Both ends of a carriage need a seal that keeps dust and chips out of its balls: 800 a year. Heights are from the rail's underside, widths about its centreline.

The carriage runs in a steel channel, 61 mm wide up to 23.5 high and 63 above that, to the rail's top at 30. At 23.5 each wall has a ball track that fits a 6.35 mm ball centred 30.5 out, and behind it a slot 2 mm high that reaches 36.2 out. A 15 mm screw turns at height 32.

The seal lies between a plastic cap and a steel plate, both 59 mm wide and 14.5 to 45 high. Four bosses on the cap, 6.2 mm across, hold the two 0.85 mm apart. They stand at ±21 out, 32.5 high and ±14 out, 22 high. At one end an M3 nipple passes at 17 out, 40.5 high; at the other a plug lies there, flush with the cap. The seal also shuts in what ends at the cap's face: a felt ring that stands in the screw's grooves, two rubber side seals that reach out over the rail at 31.1 to 32.1 high and press on its top edge, 36 out, and the hooks of two wires that lie in the slots. It slides at 800 mm/s in grease.

Every sealing edge lies in one plane, so a flat sheet can do the whole job. I use 1 mm nitrile rubber, which stands grease, and laser-cut it; no tool is needed. The 0.85 mm gap squeezes it by 15%, which holds it and seals its faces.

The sides overlap the channel by only 0.1 mm each, 61.2 and 63.2 wide, to keep drag low. A round tongue of 3.35 mm radius fills each ball track, and a strip 2 mm high fills the slot behind it, so dirt meets rubber there too. The screw's hole is 14.8 mm and rides on the lands; the grooves are open at this plane, and the felt ring right behind it fills them.

The boss holes are 6.4 mm, 0.1 clear all round, so the bosses set the gap and place the seal. The nipple's hole is 2.8 mm and grips its thread.

As drawn, the seal still lets dirt in over the rail's top. From 30 to 31.1 high the sheet ends 31.6 out, but the side seals touch the rail only near 36. Dust and chips can pass under their ends there and fall on the balls. The sheet must get a strip on each side, 29.9 to 32.1 high and out to 36, which shuts this gap and rubs on the rail's top by the same 0.1 mm.

The part in OpenSCAD (millimetres):

```openscad
// End wiper. Its lips sweep the rail's walls, tracks and reliefs and the screw's lands; it also shuts in the side seals and the wires' hooks.
//
// It is drawn lying flat: y is the height above the rail's underside, z the thickness.

$fn = 96;

AXIS_Z = 32;  // the screw, above the rail's base
EDGE = 0.5;
MOUTH_W = 63;
CHANNEL_W = 61;
TRACK_X = 30.5;
TRACK_Z = 23.5;
NEST_PLAY = 0.1;
WIRE_RELIEF_W = 2;
WIRE_RELIEF_X = 36.2;
SCREW_D = 15;
FLANK_W = 59;
BELLY_Z = 14.5;
DECK_Z = 45;
WIPER_T = 1;
BOSS_D = 6.2;
CAP_UPPER = [21, 32.5];
CAP_LOWER = [14, 22];
WIPER_PRESS = 0.1;
WIPER_TONGUE_R = 3.35;
NIPPLE_AT = [17, 40.5];
NIPPLE_THREAD = 3;
SEAL_Z = 31.6;
SEAL_T = 1;

module both_sides(point) {
    for (side = [1, -1])
        translate([side * point[0], point[1]])
            children();
}

// a rectangle centred on x, between two heights
module band(width, low, high) {
    translate([-width / 2, low])
        square([width, high - low]);
}

module cap_outline() {
    hull() {
        band(FLANK_W - 2 * EDGE, BELLY_Z, DECK_Z);
        band(FLANK_W, BELLY_Z + EDGE, DECK_Z - EDGE);
    }
}

module wiper() {
    linear_extrude(height = WIPER_T)
        difference() {
            union() {
                cap_outline();
                band(CHANNEL_W + 2 * WIPER_PRESS, BELLY_Z + EDGE, TRACK_Z);
                band(MOUTH_W + 2 * WIPER_PRESS, TRACK_Z, SEAL_Z - SEAL_T / 2);
                translate([0, TRACK_Z])
                    square([2 * WIRE_RELIEF_X, WIRE_RELIEF_W], center = true);
                both_sides([TRACK_X, TRACK_Z])
                    circle(r = WIPER_TONGUE_R);
            }
            translate([0, AXIS_Z])
                circle(r = SCREW_D / 2 - WIPER_PRESS);
            for (hole = [CAP_UPPER, CAP_LOWER])
                both_sides(hole)
                    circle(r = BOSS_D / 2 + NEST_PLAY);
            translate(NIPPLE_AT)  // seals round the nipple, and shuts in the plug
                circle(r = NIPPLE_THREAD / 2 - WIPER_PRESS);
        }
}

wiper();
```
